Design the carriage that joins a robot's moving table to its guides, 300 a year. From the carriage's centre, with heights above the deck, four guide blocks are centred 32.5 mm fore and aft and 30 mm to each side; their tops are at 13 mm, each with four M3 threads, 3.5 mm deep, on a 15 x 20 mm pattern. The belt's anchor, also at 13 mm, has two M3 threads 13.4 mm left of the centreline, seen from the front, 3 mm fore and 15 mm aft of the centre. A sensor flag hangs below, on two M3 screws 11.1 mm right of the centreline, 0.5 and 9.5 mm fore of the centre. A fixed cover lies above: its underside is at 22.5 mm or higher, but a rib at each side, 50.5 to 54.5 mm out, comes down to 8 mm. The cover's edge is 60 mm out, and the table's side supports meet the carriage at 62.5 mm. They rest on its edges at 21 mm, and each is held by two M4 screws, 26 mm fore and aft at a height of 17 mm. Travel is 400 mm plus 3 mm of overrun each way, between buffers 506 mm apart. Table and work press down with about 120 N.

The buffers settle the length: 506 - 406 = 100 mm. The cover's ribs settle the shape. A flat plate would run into them, so each side goes down, under the rib and up again.

The middle is an 8 mm plate on the guide blocks, its top at 21 mm. At each side a 5 mm leg drops to a 5 mm floor, 1.5 mm above the deck and 1.5 mm below the rib. Outside the rib it rises again as a 6.5 mm edge, with two M4 threads for the table's support.

If one side carries all 120 N, 19 mm out from the leg, the floor sees 2.3 N m. Over 100 x 5 mm that is about 5.5 MPa.

I mill it from 6061-T6 bar, so that the block faces and side edges come true to each other. The M3 heads are sunk 3 mm, which leaves them flush with the top and gives an M3 x 8 screw 3 mm of the blocks' short thread.

The part in OpenSCAD (millimetres):

```openscad
// Y saddle. Cranked at both sides, to pass under the cover's ribs.
//
// x runs aft and y to the left, seen from the front; z = 0 is the deck.

$fn = 96;

CLEAR = 3.4;  // M3
COUNTERBORE = 6;
SUNK = 3;  // usual depth of a counterbore
RAIL_Y = 30;
BLOCK_TOP = 13;
PLATE_TOP = 21;
BLOCK_X = 32.5;
BLOCKS = [for (y = [-RAIL_Y, RAIL_Y], x = [-BLOCK_X, BLOCK_X]) [x, y]];
BLOCK_HOLES = [for (x = [-7.5, 7.5], y = [-10, 10]) [x, y]];  // MGN12C
CARRIAGE_L = 100;
BELT_BACK = 10.4;
ANCHOR_T = 6;
ANCHOR_SCREWS = [for (x = [-3, 15]) [x, BELT_BACK + ANCHOR_T / 2]];
SENSOR_Y = -2.6;
FLAG_X = -5;
FLAG_HOLES = [[-4.5, -8.5], [4.5, -8.5]];
Y_COVER_RIB = [50.5, 54.5];
Y_SLOT = 8;
Y_ROOM = 1.5;
SADDLE_W = 125;
SADDLE_LEG_Y = 44;
CHEEK_SCREWS = [for (x = [-26, 26]) [x, (BLOCK_TOP + PLATE_TOP) / 2]];
eps = 0.01;

inner = Y_COVER_RIB[0] - Y_ROOM;
outer = Y_COVER_RIB[1] + Y_ROOM;
floor_z = Y_SLOT - Y_ROOM;

// An outline and its mirror image in the first coordinate.
function both(half) =
    concat(half, [for (i = [len(half) - 1 : -1 : 0]) [-half[i][0], half[i][1]]]);

// Holes go down from z = 0 and open at both ends.
module tapped_through(d, depth) {
    translate([0, 0, -depth - eps])
        cylinder(d = d, h = depth + 2 * eps);
}

module counterbored(depth) {
    tapped_through(CLEAR, depth);
    translate([0, 0, -SUNK])
        cylinder(d = COUNTERBORE, h = SUNK + eps);
}

module carriage_holes() {
    thick = PLATE_TOP - BLOCK_TOP;
    translate([0, 0, PLATE_TOP]) {
        for (b = BLOCKS, s = BLOCK_HOLES)
            translate(b + s) counterbored(thick);
        for (s = ANCHOR_SCREWS)
            translate(s) counterbored(thick);
        for (s = FLAG_HOLES)
            translate([FLAG_X, SENSOR_Y] + s) tapped_through(3, thick);
    }
}

module cheek_holes() {
    for (side = [-1, 1], s = CHEEK_SCREWS)
        translate([s[0], side * SADDLE_W / 2, s[1]])
            rotate([-90 * side, 0, 0])
                tapped_through(4, SADDLE_W / 2 - outer);
}

difference() {
    rotate([90, 0, 90])
        linear_extrude(height = CARRIAGE_L, center = true)
            polygon(both([
                [SADDLE_LEG_Y, BLOCK_TOP], [SADDLE_LEG_Y, Y_ROOM],
                [SADDLE_W / 2, Y_ROOM], [SADDLE_W / 2, PLATE_TOP],
                [outer, PLATE_TOP], [outer, floor_z],
                [inner, floor_z], [inner, PLATE_TOP]
            ]));
    carriage_holes();
    cheek_holes();
}
```
